Fingers and weld spatter must be kept out of a gear pair under a positioner's table. Two pieces enclose it, so 400 are needed a year. From the large gear's axis and the top of the plate below: the gear is 170 mm across; the pinion, 52.5 mm across, is centred at (14.8, 105.2). A fixed round flange of 176 mm sits over the large gear from 50 mm up, and the ceiling is at 65 mm. Posts of 25 mm stand at (±110, 0) and (±110, 145). The plate ends at y = -110 and y = 165. A grease nipple leaves the flange toward -y, about 58 mm up, and must stay reachable. The whole cradle tilts through 135 degrees. There is no load but a knock.

Each piece is a U folded from 1.52 mm galvanised sheet, which needs no paint. Two of them meet open end to open end, 1 mm apart.

The width is 183 mm. Inside, that clears the 176 mm flange by 2 mm on each side, and outside it passes the posts by 6 mm. The legs are 119.5 mm long, so the pair also encloses the pinion. The height is 64 mm, 1 mm under the ceiling.

Only the back has a foot, 120 mm wide and 15 mm deep, which just fits before the plate's edge. Two M5 screws hold it. The legs have no foot and start 3 mm above the plate, too small a gap for a finger.

A notch 10 mm wide and 14 mm deep in the back's upper edge lets the nipple through. Only the piece on the nipple's side has it. In the other it would leave a hole 10 mm wide and 15 mm high up to the ceiling, about 20 mm from the pinion, which would let in a fingertip and spatter. So 200 a year are made with it and 200 without. One drawing serves both, with the notch marked for the nipple's side only. A plain piece on that side would strike the nipple, so a swapped pair shows at once. The program builds the plain piece, and with NOTCHED = True the notched one.

The part in CadQuery (millimetres):

```python
"""Gear guard. One of two halves to keep fingers and spatter out of the gears; the grease nipple looks through the notch of the one on the -y side.
Here z = 0 is the top of the plate and y = 0 the back's outer face, which stands at y = -91.5 from the large gear's axis; the other half is
turned round, with its back at y = 148.5, and has no notch."""

import math

import cadquery as cq

SHEET = 1.52
CLEAR = {3: 3.4, 4: 4.5, 5: 5.5, 6: 6.6, 8: 9, 10: 11}
GUARD_W, GUARD_L, GUARD_H, GUARD_GAP = 183, 120, 64, 0.5
GUARD_FOOT, GUARD_SCREWS, GUARD_NOTCH = (120, 15), [(-45, -8.5), (45, -8.5)], (10, 14)
NOTCHED = False  # True for the half on the nipple's side; beside the pinion a notch would let a fingertip in
BEND = 2 * SHEET


def guard_features(width, length, height, foot, screws, t):
    """A folded U whose legs reach toward +y, with a foot behind its back on z = 0; bends have a radius of one thickness."""
    inside = (
        cq.Workplane("XY", origin=(0, t, 2 * t))
        .box(width - 2 * t, length, height - 2 * t, centered=(True, False, False))
        .edges("|Z and <Y")
        .fillet(t)
    )
    walls = (
        cq.Workplane("XY", origin=(0, 0, 2 * t))
        .box(width, length, height - 2 * t, centered=(True, False, False))
        .edges("|Z and <Y")
        .fillet(2 * t)
        .cut(inside)
    )
    s = math.sqrt(0.5)
    flange = (
        cq.Workplane("YZ")
        .moveTo(-foot[1], 0)
        .lineTo(-t, 0)
        .threePointArc((-t + 2 * t * s, 2 * t - 2 * t * s), (t, 2 * t))
        .lineTo(0, 2 * t)
        .threePointArc((-t + t * s, 2 * t - t * s), (-t, t))
        .lineTo(-foot[1], t)
        .close()
        .extrude(foot[0] / 2, both=True)
    )
    holes = cq.Workplane("XY").pushPoints(screws).circle(CLEAR[5] / 2).extrude(t)
    return walls.union(flange).cut(holes)


result = guard_features(GUARD_W, GUARD_L - GUARD_GAP, GUARD_H, GUARD_FOOT, GUARD_SCREWS, SHEET)
if NOTCHED:
    notch = cq.Workplane("XY", origin=(0, 0, GUARD_H - GUARD_NOTCH[1])).box(
        GUARD_NOTCH[0], 2 * BEND, GUARD_NOTCH[1], centered=(True, True, False)
    )
    result = result.cut(notch)
```
